Design the hood over a small drone's tilting camera. Measure from the middle of the tilt axis: x to the left, y back, z up, in mm.

The camera needs a bay 23 wide, open in front and above. Its 3 mm trunnions reach x ±13 and lie in half bores of the shell below; you close them from above. The shell's ears behind the trunnions rise to z 1.5. A 2.4 mm stop pin on the left, 8.6 from the axis, must be caught at y 4.3, z 7.4 with 0.018 N m behind it. A perforated plate, 24.2 wide and 1.2 thick, closes the bay's back from y 12.3 and has to be kept upright; its arched top reaches z 13.4 at the sides and 14.9 in the middle. Behind it a gearmotor 6 thick lies across at y 16.5.

At y 44.5 you meet the body flush: half width 16.7 at z 3.5 and 13.9 at z 13.2. Two 1.4 x 5 tapping screws rise through a 1 mm floor, its top at z -5.5, at (±9.5, 27), each in a 3.3 mm cup. Volume is 60,000 a year.

The hood has to finish the body's shape, close two bearings and trap a plate, all with two screws. One ABS injection moulding with a 1.0 mm wall does it, once its cheeks are changed as told below. The model still lacks that change.

Over each trunnion the cheek carries the front upper quarter of the 3.2 mm bore and, behind that, a flat at z 1.6 that clears the shell's ear, so fitting the hood captures the camera. The cheeks are hollowed from inside to keep the walls thin, but ahead of y -5 and above z 11 they are solid and some 3 mm thick, and would sink there: before the mould is cut, the bay's sides must be set back at those places, as far as y 10, to leave walls of about 1.5 mm. A notch in the left cheek ends where the stop pin arrives at 90 degrees; that end is level, so the pin presses straight up on it, 4.3 mm behind the axis, and 0.018 N m makes only 4.2 N there.

The perforated plate stands between the bay's rear edge and a rib under the roof, with a short block beside each upper corner, so it needs no screws. The rib is 0.6 mm thick: one of 1.3 mm under a 1.0 mm roof would leave a sink in the visible top.

Two posts run 20 mm down from the roof to the floor at z -5.5. Solid above a 6 mm pilot and 3.5 mm thick at the roof, they would leave sinks too, and a 1.1 mm core pin is too slender to stand 20 mm tall alone. So each post is slit down its inner side over its full height, and a blade of the core, 0.7 mm thick at the foot and 0.5 mm at the roof, backs the pin all the way up. The posts are 3.0 mm thick at the roof and 2.8 mm at the foot, twice the screw, with a wall of 1.04 mm at the roof. A groove 0.3 mm deep in the roof round each post, and the pin's end inside it, thin the roof there to about 0.7 mm. The largest circle that fits in the joint is then 0.7 + 1.04² / (4 x 0.7) = 1.09 mm across, no more than at the rib. Posts, pilots and slits have only 0.25 degrees of draft, so their steel must be polished along the draw.

The posts stand 0.25 mm clear in their cups, so the screws place the hood. Each screw bites about 4 mm. The stop pin's 4.2 N tips the hood about its rear edge and pulls the left screw with some 11 N, which is 0.8 MPa over the 14 mm² of post round its thread; ABS shears at some 25 MPa. But the slit lets a post open a little under its screw, so the driving torque has to be set on the first mouldings. The seam keeps a 0.1 mm gap to the shell.

CAD program (CadQuery, mm):

```python
"""Nose cover. The hood and the upper cheeks. It closes the trunnion bores and keeps the grille.
Drawn from the aircraft's origin: the middle of the tilt axis lies at x 0, y -58, z 37.5."""

import cadquery as cq
from math import cos, hypot, radians, sin, tan

SIDES = (1, -1)
RIB_DRAFT = 0.6
SEAM = 0.1  # gap between covers
WALL = 1
CASE_WALL = 1.2
SPLIT_Z = 31
TRAY_Z = 25
BODY_ROWS = [
    (-69.3, 13.1, 12.9, 38.5, 12.6, 42.0, 0.6),
    (-68.0, 13.8, 13.5, 41.0, 12.8, 46.2, 0.8),
    (-65.0, 15.0, 14.6, 44.0, 13.0, 49.8, 1.0),
    (-60.0, 16.3, 15.8, 46.0, 13.3, 51.7, 1.3),
    (-52.0, 17.7, 16.9, 46.8, 13.6, 52.1, 1.5),
    (-42.0, 18.7, 17.4, 46.3, 13.8, 52.0, 1.6),
    (-33.0, 19.2, 17.3, 44.5, 13.9, 51.7, 1.7),
    (-24.0, 19.4, 16.6, 42.5, 13.9, 51.3, 1.8),
    (-13.5, 19.5, 16.7, 41.0, 13.9, 50.7, 1.8),
    (0.0, 19.3, 16.5, 40.2, 13.6, 49.3, 1.7),
    (25.0, 18.3, 15.6, 38.0, 12.7, 45.1, 1.5),
    (44.0, 17.2, 14.6, 36.5, 11.9, 41.9, 1.2),
    (62.0, 16.0, 13.6, 34.4, 11.1, 37.8, 0.9),
]
SHOULDER_R = 0.7
TAIL_Y, TAIL_TOP_Y = 60.5, 58.5
COVER_Y, CHEEK_Y = -13.5, -56  # the nose cover's seam; the back of the lower cheeks
COVER_LINE = [(CHEEK_Y, 33.5), (-49, 33.4), (-42, 32.6), (-35, 32.3), (-27, 32.8), (-20, 33.9), (COVER_Y, 35.4)]
CHIN_LINE = [(-70, 32), (-67, 28.5), (CHEEK_Y, 25)]
BAY_X, BAY_Y = 11.5, -45.7  # the camera bay's half width and back
BRIDGE_TOP = SPLIT_Z + WALL
POST_CORE = BRIDGE_TOP + 19.8  # the core reaches up to here inside the posts
SCREW_PILOT = 1.1
BOSS_D, POST_DRAFT, POST_SLIT = 3, 0.25, 0.7  # a post at the roof; at its foot it is twice the screw
COVER_SCREWS = [(s * 9.5, -31) for s in SIDES]
TILT_Y, TILT_Z, TILT_RANGE, TRUNNION_D = -58, 37.5, 90, 3
STOP_D, STOP_R, STOP_ANGLE = 2.4, 8.6, -30  # the tilt's stop pin, and its place with the camera level
EAR_L, EAR_H = 5.9, 1.5  # the wall that backs each trunnion ends this far behind and above the axis


def post(d, z0, z1, draft=RIB_DRAFT):
    """A round post of diameter d at z0 that narrows toward z1."""
    foot = cq.Workplane("XY", origin=(0, 0, z0)).circle(d / 2)
    if not draft:
        return foot.extrude(z1 - z0)
    return foot.workplane(offset=z1 - z0).circle(d / 2 - abs(z1 - z0) * tan(radians(draft))).loft(ruled=True)


def block(x0, x1, y0, y1, z0, z1, draft=0):
    """A block of that plan at z0 that narrows toward z1."""
    w, h = abs(x1 - x0), abs(y1 - y0)
    foot = cq.Workplane("XY", origin=((x0 + x1) / 2, (y0 + y1) / 2, z0)).rect(w, h)
    if not draft:
        return foot.extrude(z1 - z0)
    less = abs(z1 - z0) * tan(radians(draft))
    return foot.workplane(offset=z1 - z0).rect(w - 2 * less, h - 2 * less).loft(ruled=True)


def across(points, x0, x1):
    """An outline of (y, z) points, drawn out from x0 to x1."""
    return cq.Workplane("YZ", origin=(x0, 0, 0)).polyline(points).close().extrude(x1 - x0)


def polar(r, angle, about=(0, 0)):
    return about[0] + r * cos(radians(angle)), about[1] + r * sin(radians(angle))


def both_sides(shape):
    return shape.mirror("YZ", union=True)


def inset_outline(points, by):
    """The corners of an anticlockwise outline, moved inward."""
    out = []
    for a, b, c in zip(points[-1:] + points[:-1], points, points[1:] + points[:1]):
        m, n = (cq.Vector(p[1] - q[1], q[0] - p[0], 0).normalized() for p, q in ((a, b), (b, c)))
        step = (m + n) * (by / (1 + m.dot(n)))
        out.append((b[0] + step.x, b[1] + step.y))
    return out


def even(rows, count):
    """Rows at even steps, on curves that pass through the given ones and never overshoot them."""
    steps = [hypot(b[0] - a[0], 2 * max(abs(v - u) for u, v in zip(a[1:], b[1:]))) for a, b in zip(rows, rows[1:])]
    rates = [[(v - u) / h for u, v in zip(a, b)] for a, b, h in zip(rows, rows[1:], steps)]
    slopes = [rates[0], *([2 * p * q / (p + q) if p * q > 0 else 0 for p, q in zip(a, b)] for a, b in zip(rates, rates[1:])), rates[-1]]
    out = []
    for i in range(count):
        s, k = i * sum(steps) / (count - 1), 0
        while k < len(steps) - 1 and s > steps[k]:
            s, k = s - steps[k], k + 1
        t, h = s / steps[k], steps[k]
        out.append([(1 + 2 * t) * (1 - t) ** 2 * a + t * (1 - t) ** 2 * h * p + t * t * (3 - 2 * t) * b + t * t * (t - 1) * h * q
                    for a, b, p, q in zip(rows[k], rows[k + 1], slopes[k], slopes[k + 1])])
    return out


def body_section(y, root, knee_x, knee_z, top_x, top_z, crown, inset):
    """Across the body at y: a leaning side with a knee, a small round at the shoulder, a crowned back."""
    foot = TRAY_Z - 1 - inset
    corners = [(0, foot), (root + (root - knee_x) / (knee_z - SPLIT_Z) * (SPLIT_Z - foot), foot), (knee_x, knee_z), (top_x, top_z), (0, top_z + 2 * crown)]
    _, low, knee, top, _ = inset_outline(corners, inset * 1.03)
    low, knee, top, peak = (cq.Vector(p[0], y, p[1]) for p in ((low[0], foot), knee, top, (0, top_z + crown - inset * 1.03)))
    a = top + (knee - top).normalized() * SHOULDER_R
    b = top + cq.Vector(-top_x, 0, 2 * crown).normalized() * SHOULDER_R
    other = lambda p: cq.Vector(-p.x, p.y, p.z)
    line, bezier = cq.Edge.makeLine, cq.Edge.makeBezier
    return cq.Wire.assembleEdges([
        line(low, knee), line(knee, a), bezier([a, top, b]),
        bezier([b, peak * 2 - cq.Vector(0, y, b.z), other(b)]), bezier([other(b), other(top), other(a)]),
        line(other(a), other(knee)), line(other(knee), other(low)), line(other(low), low),
    ])


def body(inset=0):
    """The upper part of the fuselage; with an inset, the room inside it."""
    rows = even(BODY_ROWS[2:] if inset else BODY_ROWS, 30)
    tail = [(TAIL_Y - inset, 20), (TAIL_Y - inset, SPLIT_Z), (TAIL_TOP_Y - inset, 39), (TAIL_TOP_Y - 2 - inset, 47), (70, 47), (70, 20)]
    skin = cq.Workplane(obj=cq.Solid.makeLoft([body_section(*row, inset) for row in rows])).cut(across(tail, -30, 30))
    if not inset:
        skin = skin.cut(across([*CHIN_LINE, (CHEEK_Y, SPLIT_Z), (70, SPLIT_Z), (70, 15), (CHIN_LINE[0][0], 15)], -30, 30))
    return skin


def cover_zone(gap=0, half_width=21):
    """What the nose cover takes of the body."""
    line = [(y, z + gap) for y, z in COVER_LINE[:-1]] + [(COVER_Y - gap, COVER_LINE[-1][1] + gap)]
    return (
        cq.Workplane("YZ")
        .spline(line)
        .lineTo(COVER_Y - gap, 60)
        .lineTo(-75, 60)
        .lineTo(-75, TILT_Z + gap)
        .lineTo(CHEEK_Y - 2.5, TILT_Z + gap)
        .close()
        .extrude(half_width, both=True)
    )


def camera_bay(z0, z1):
    """The slot between the cheeks; it widens from z0 toward z1."""
    return block(-BAY_X, BAY_X, -80, BAY_Y, z0, z1, -RIB_DRAFT)


def stop_notch(way):
    """In the left trunnion's wall, below (-1) or above (1) the axis: the stop pin meets its end."""
    y, z = polar(STOP_R, STOP_ANGLE + TILT_RANGE * (way > 0))
    return block(BAY_X - 0.5, BAY_X + 1.6, TILT_Y + y - STOP_D / 2 - 0.35, TILT_Y + STOP_R + STOP_D / 2 + 0.3, TILT_Z - way, TILT_Z + z + way * STOP_D / 2, RIB_DRAFT)


def cover_room(inset=WALL):
    """Inside the nose cover: the hood and a narrow pocket in each cheek."""
    lift = WALL - inset
    front = [(-70, 20), (-63.5 - lift, 20), (-63 - lift, 44), (-58, 48.6 + lift), (BAY_Y - 0.5, 49.2 + lift), (BAY_Y - 0.4, 60), (-70, 60)]
    return (
        body(inset)
        .cut(block(0.1 - BAY_X - inset, BAY_X + inset - 0.1, -80, BAY_Y - 0.34, 20, 60, -RIB_DRAFT))
        .cut(across(front, -25, 25))
    )


def trunnion_rooms():
    """What the nose cover leaves free for the trunnions, the walls under and behind them and the stop pin."""
    return [
        block(-14.4, 14.4, -60, BAY_Y + 1, 25, TILT_Z + SEAM),
        cq.Workplane("YZ", origin=(0, TILT_Y, TILT_Z)).circle((TRUNNION_D + 0.2) / 2).extrude(13.5, both=True),
        block(-13.5, 13.5, TILT_Y, TILT_Y + EAR_L + SEAM, TILT_Z - 1, TILT_Z + EAR_H + SEAM),
        stop_notch(1),
    ]


cover = body().intersect(cover_zone(SEAM)).cut(cover_room()).cut(camera_bay(TILT_Z - 1, 60))
for room in trunnion_rooms():
    cover = cover.cut(room)

# round the grille
cover = cover.union(
    block(-8, 8, BAY_Y + CASE_WALL + SEAM, BAY_Y + CASE_WALL + SEAM + 0.6 * WALL, 52.6, 50, RIB_DRAFT)
).union(both_sides(block(BAY_X + 0.7, BAY_X + 2, BAY_Y - 1, BAY_Y + 1.5, 51.3, 48.5, RIB_DRAFT)))

# against sinks: a groove in the roof round each post, a pilot up to the roof, and a slit for the blade that backs the pilot's pin
groove_room = body(WALL - 0.3)
for x, y in COVER_SCREWS:
    cover = (
        cover.cut(post(BOSS_D + 1.6, 50, 53, 0).translate((x, y, 0)).intersect(groove_room))
        .union(post(BOSS_D, 52.15, BRIDGE_TOP, POST_DRAFT).translate((x, y, 0)))
        .cut(post(SCREW_PILOT, BRIDGE_TOP, POST_CORE, POST_DRAFT).translate((x, y, 0)))
    )
slit = block(-2, 0, -POST_SLIT / 2, POST_SLIT / 2, BRIDGE_TOP, POST_CORE, POST_DRAFT)
cover = cover.cut(both_sides(slit.translate((*COVER_SCREWS[0], 0))))

result = cover
```
